Base of a rotary table for milling, among chips and coolant. Datum: its sole and the table's axis.

- M6 bolts hold it flat, or upright on a face 54 mm from the axis.
- The table turns on it at height 43 mm, bearing from radius 40 to 51 mm under 1,000 N.
- A 39.98 mm journal runs at 37.5 to 43 mm; a 32 mm bearing ring slides at 6 to 15 mm. Springs above it push the base up with 550 N at 17.8 mm.
- A 39.1 mm worm wheel turns at 27.5 to 35.5 mm.
- The worm's 19.96 mm sleeve lies level at 29.8 mm, 25.1 mm from the axis and 25 degrees off the upright face's normal. It turns for adjustment, then clamps; its collar seats 54 mm out along it. A 3 mm pin set in that seat, 13.5 mm below the sleeve's axis, ends its swing.
- A 4.16 mm pad locks the journal with 1,250 N.
- Seat and worm need oil. A groove 1.7 mm wide under the table, at radius 45 mm, carries it round and spills it inwards.
- 1,500 a year.

The base must bolt down two ways and keep seat, bearing and worm in place. At 1,500 a year it is sand-cast iron, then machined. The cast shape narrows upwards with 1.5 degrees of draft and the bores are cut from solid, so the mould needs no core.

The seat spreads a central 1,000 N and the springs' 550 N over π × (51² − 40²) = 3,145 mm², about 0.5 MPa; less the oil groove's 2π × 45 × 1.7 = 481 mm² it is still under 0.6 MPa. The 40 mm bore, the 32.01 mm bearing seat and the groove for the springs' circlip can all be cut from above in one setting, which keeps them in line.

The sleeve's 20 mm bore leaves 43 − 29.8 − 10 = 3.2 mm of iron under the seat. It breaks into the 40 mm bore, where the worm meets the wheel. Two M5 set screws clamp the sleeve.

Foot and upright wall have 9.5 mm slots, open at opposite edges, so bolts standing in the machine's T-slot slide in from both ends. An oiler's 6 mm hole feeds the seat through a 2 mm one.

The part in CadQuery (millimetres):

```python
"""Base."""

import math
import cadquery as cq

EDGE = 0.5  # broken edges
PITCH = {4: 0.7, 5: 0.8, 6: 1, 8: 1.25, 14: 1}  # ISO metric threads; M14 is fine
REAM = 0.4  # left by the drill
BASE_H, BASE_L, FOOT_T, FOOT_RIGHT = 43, 133, 12, 53.5
CENTRE_H = 54  # table axis to the upright face
WALL_IN, WALL_L = 38.5, BASE_L + 1
HOUSING_R, CORNER_ANGLE = 53, 20
STOCK, DRAFT, CAST_R, ROOT_R = 2.5, 1.5, 4, 3
U_W, U_X, U_Y = 9.5, -2.5, 58  # slots for M6 clamp bolts, lying flat
WALL_U_Y, WALL_U_Z = 59, 28.5  # the same, upright
MARK_R, MARK_D, MARK_ANGLE = 52.6, 2, -21
BOSS_L, BOSS_SIDE = 57, 43.5  # worm boss, along and across the worm
SEAT_AT, SEAT_D, BORE_END = 54, 31, -12  # spot face for the sleeve's collar, and the end of the worm's bore
ROOM_D, ROOM_Z = 40, 22.5  # the wheel's room; its mouth is the table's journal
OIL_R = 45
OIL_D = 2
OILER_D = 6
OILER_Z = 35
OILER_ANGLE = 115
BEARING_OD = 32
BEARING_W = 9
BEARING_Z = 6
BEARING_SEAT = BEARING_OD + 0.01
SPRING_H = 1.4
RETAINER_D = 33.7
CLIP_T, CLIP_SLOT = 1.2, 1.3  # the springs' circlip and its groove
SPRING_Z = BEARING_Z + BEARING_W
RETAINER_Z = SPRING_Z + 2 * SPRING_H
MODULE = 1
TEETH = 36
WORM_PD = 12
HELIX = math.degrees(math.asin(MODULE / WORM_PD))
LEAD = math.pi * MODULE / math.cos(math.radians(HELIX))
WHEEL_R = TEETH * LEAD / (2 * math.pi)
CENTRES = WHEEL_R + WORM_PD / 2
WORM_Z, WORM_ANGLE = 31.5, 25
SLEEVE_D = 20
ECCENTRIC = 2
SLEEVE_TURN = 30
STOP_D = 3
STOP_DEPTH = 6
STOP_R = 13.5
SLEEVE_SCREWS = (37, 47)
LOCK_Z = 38.7
LOCK_ANGLE = -54
LOCK_TAP = 19


def polar(r, angle):
    return cq.Vector(r * math.cos(math.radians(angle)), r * math.sin(math.radians(angle)), 0)


def rim(d, z):
    """Picks the circular edge of that diameter at that height."""
    return lambda e: e.geomType() == "CIRCLE" and abs(2 * e.radius() - d) < 1e-3 and abs(e.Center().z - z) < 1e-3


def disc(d, z0, z1, plane="XY"):
    """A turned or bored diameter between two heights."""
    return cq.Workplane(plane).workplane(offset=z0).circle(d / 2).extrude(z1 - z0)


def core(d):
    return d - PITCH[d]


def blind_hole(plane, d, depth, thread=None, thread_depth=0):
    """A drilled hole with its point, into the material under the plane; thread is a wider diameter, here the sleeve's reamed bore."""
    half = cq.Workplane(cq.Plane(plane.origin, plane.xDir, plane.yDir * -1))
    hole = (
        half.polyline([(0, 2), (0, -depth - 0.3 * d), (d / 2, -depth), (d / 2, 2)])
        .close()
        .revolve(360, (0, 0, 0), (0, 1, 0))
    )
    if thread:
        hole = hole.union(disc(thread, -thread_depth, 2, plane))
    return hole


def radial(r, angle, z):
    """The plane that touches a cylinder about z."""
    return cq.Plane(polar(r, angle) + cq.Vector(0, 0, z), cq.Vector(0, 0, 1), polar(1, angle))


def along_worm(along, across):
    return polar(along, WORM_ANGLE) + polar(across, WORM_ANGLE + 90)


THROW = polar(ECCENTRIC, SLEEVE_TURN)  # from the worm's axis to the sleeve's: down, and away from the wheel
SLEEVE_ACROSS, SLEEVE_Z = CENTRES + THROW.y, WORM_Z - THROW.x
STOP = cq.Plane(
    along_worm(SEAT_AT, SLEEVE_ACROSS) + cq.Vector(0, 0, SLEEVE_Z - STOP_R), cq.Vector(0, 0, 1), polar(1, WORM_ANGLE)
)
OILER_R = HOUSING_R - (OILER_Z + STOCK) * math.tan(math.radians(DRAFT))
OILER_DEPTH = OILER_R - OIL_R + OIL_D
OIL_HOLES = [
    polar(OIL_R, OILER_ANGLE),
    along_worm(math.sqrt(OIL_R**2 - SLEEVE_ACROSS**2), SLEEVE_ACROSS),
    along_worm(0, SLEEVE_ACROSS),
]
CAST_LEFT = CENTRE_H + STOCK + 1


def outline(inset, z):
    """The casting's outline at a height, drawn in by the draft."""
    inner = HOUSING_R - CAST_R
    outer = HOUSING_R + CAST_R
    wall_angle = math.degrees(math.acos((CAST_R - WALL_IN) / outer))
    boss_angle = WORM_ANGLE + math.degrees(math.asin((BOSS_SIDE + CAST_R) / outer))
    corner = polar(inner / math.cos(math.radians(CORNER_ANGLE)), -CORNER_ANGLE)
    boss_corner = cq.Vector(
        inner,
        (BOSS_L - CAST_R - inner * math.cos(math.radians(WORM_ANGLE))) / math.sin(math.radians(WORM_ANGLE)),
        0,
    )
    wall_x, wall_y = -WALL_IN - CAST_R, WALL_L / 2 - CAST_R
    left = -WALL_IN - CAST_LEFT + CAST_R
    # centre, radius (negative in a hollow corner), and the directions the surface faces at both ends
    rounds = [
        (cq.Vector(wall_x, -wall_y, 0), CAST_R, -90, 0),
        (polar(outer, -wall_angle), -CAST_R, 0, -wall_angle),
        (cq.Vector(0, 0, 0), HOUSING_R, -wall_angle, -2 * CORNER_ANGLE),
        (corner, CAST_R, -2 * CORNER_ANGLE, 0),
        (boss_corner, CAST_R, 0, WORM_ANGLE),
        (along_worm(BOSS_L - CAST_R, BOSS_SIDE - CAST_R), CAST_R, WORM_ANGLE, WORM_ANGLE + 90),
        (polar(outer, boss_angle), -CAST_R, WORM_ANGLE + 90, boss_angle),
        (cq.Vector(0, 0, 0), HOUSING_R, boss_angle, wall_angle),
        (polar(outer, wall_angle), -CAST_R, wall_angle, 0),
        (cq.Vector(wall_x, wall_y, 0), CAST_R, 0, 90),
        (cq.Vector(left, wall_y, 0), CAST_R, 90, 180),
        (cq.Vector(left, -wall_y, 0), CAST_R, 180, 270),
    ]
    path = cq.Workplane("XY", origin=(0, 0, z))
    last = None
    for centre, r, a0, a1 in rounds:
        start, middle, end = [(centre + polar(r - inset, a)).toTuple()[:2] for a in (a0, (a0 + a1) / 2, a1)]
        if last is None:
            path = path.moveTo(*start)
        elif math.dist(last, start) > 1e-6:
            path = path.lineTo(*start)
        path = path.threePointArc(middle, end)
        last = end
    return path.close().val()


def make_casting():
    """The base as it leaves the sand, with stock on sole, top, upright face and worm boss."""
    height = BASE_H + 2 * STOCK
    body = cq.Solid.makeLoft(
        [outline(0, -STOCK), outline(height * math.tan(math.radians(DRAFT)), height - STOCK)], True
    )
    foot = (
        cq.Workplane("XY", origin=((FOOT_RIGHT - CAST_LEFT) / 2, 0, -STOCK))
        .placeSketch(cq.Sketch().rect(CAST_LEFT + FOOT_RIGHT, BASE_L).vertices(">X").fillet(CAST_R))
        .extrude(2 * BASE_H, taper=DRAFT)
    )
    return (
        cq.Workplane(obj=body)
        .union(
            cq.Workplane("XY", origin=(0, 0, -STOCK)).box(
                2 * BASE_L, 2 * BASE_L, FOOT_T + STOCK, centered=(True, True, False)
            )
        )
        .edges(
            cq.selectors.BoxSelector(
                (1 - BASE_L, 1 - BASE_L, FOOT_T - 0.01), (BASE_L - 1, BASE_L - 1, FOOT_T + 0.01)
            )
        )
        .fillet(ROOT_R)
        .intersect(foot)
    )


casting = make_casting()
base = casting.intersect(
    cq.Workplane("XY", origin=(-CENTRE_H, 0, 0)).box(BASE_L, 2 * BASE_L, BASE_H, centered=(False, True, False))
)
base = base.cut(
    cq.Workplane("XY")
    .pushPoints([(U_X, U_Y + 10), (U_X, -U_Y - 10)])
    .slot2D(20 + U_W, U_W, 90)
    .extrude(FOOT_T + CAST_R)
)
base = base.cut(
    cq.Workplane("YZ", origin=(-CENTRE_H, 0, 0))
    .pushPoints([(WALL_U_Y + 10, WALL_U_Z), (-WALL_U_Y - 10, WALL_U_Z)])
    .slot2D(20 + U_W, U_W)
    .extrude(CENTRE_H - WALL_IN + 1)
)
base = base.cut(disc(BEARING_SEAT, 0, BASE_H)).cut(disc(ROOM_D, ROOM_Z, BASE_H))
base = base.edges().filter(rim(BEARING_SEAT, 0)).chamfer(EDGE)
base = base.edges().filter(rim(ROOM_D, BASE_H)).chamfer(EDGE)
base = base.cut(disc(RETAINER_D, RETAINER_Z + CLIP_T - CLIP_SLOT, RETAINER_Z + CLIP_T))

boss = cq.Plane(
    along_worm(SEAT_AT, SLEEVE_ACROSS) + cq.Vector(0, 0, SLEEVE_Z), cq.Vector(0, 0, 1), polar(1, WORM_ANGLE)
)
base = base.cut(disc(SEAT_D, 0, 10, boss))
base = base.cut(blind_hole(boss, SLEEVE_D - REAM, SEAT_AT - BORE_END, SLEEVE_D, SEAT_AT - BORE_END - 1))
base = base.cut(blind_hole(STOP, STOP_D, STOP_DEPTH))
base = base.cut(
    cq.Workplane(
        cq.Plane(
            along_worm(0, SLEEVE_ACROSS) + cq.Vector(0, 0, SLEEVE_Z),
            polar(1, WORM_ANGLE),
            polar(1, WORM_ANGLE + 90),
        )
    )
    .pushPoints([(at, 0) for at in SLEEVE_SCREWS])
    .circle(5 / 2)
    .extrude(BOSS_SIDE + 1 - SLEEVE_ACROSS)
)

lock = radial(HOUSING_R, LOCK_ANGLE, LOCK_Z)
base = base.cut(disc(core(5), ROOM_D / 2 - 2 - HOUSING_R, 0, lock)).cut(disc(5, -LOCK_TAP, 0, lock))
base = base.cut(blind_hole(radial(OILER_R, OILER_ANGLE, OILER_Z), OILER_D, OILER_DEPTH))
base = base.cut(
    cq.Workplane("XY", origin=(0, 0, OILER_Z)).pushPoints(OIL_HOLES).circle(OIL_D / 2).extrude(BASE_H - OILER_Z)
)
base = base.cut(
    cq.Workplane(
        obj=cq.Solid.makeCone(
            0, MARK_D / 2, MARK_D / 2, polar(MARK_R, MARK_ANGLE) + cq.Vector(0, 0, BASE_H - MARK_D / 2)
        )
    )
)  # the table's index mark

result = base
```
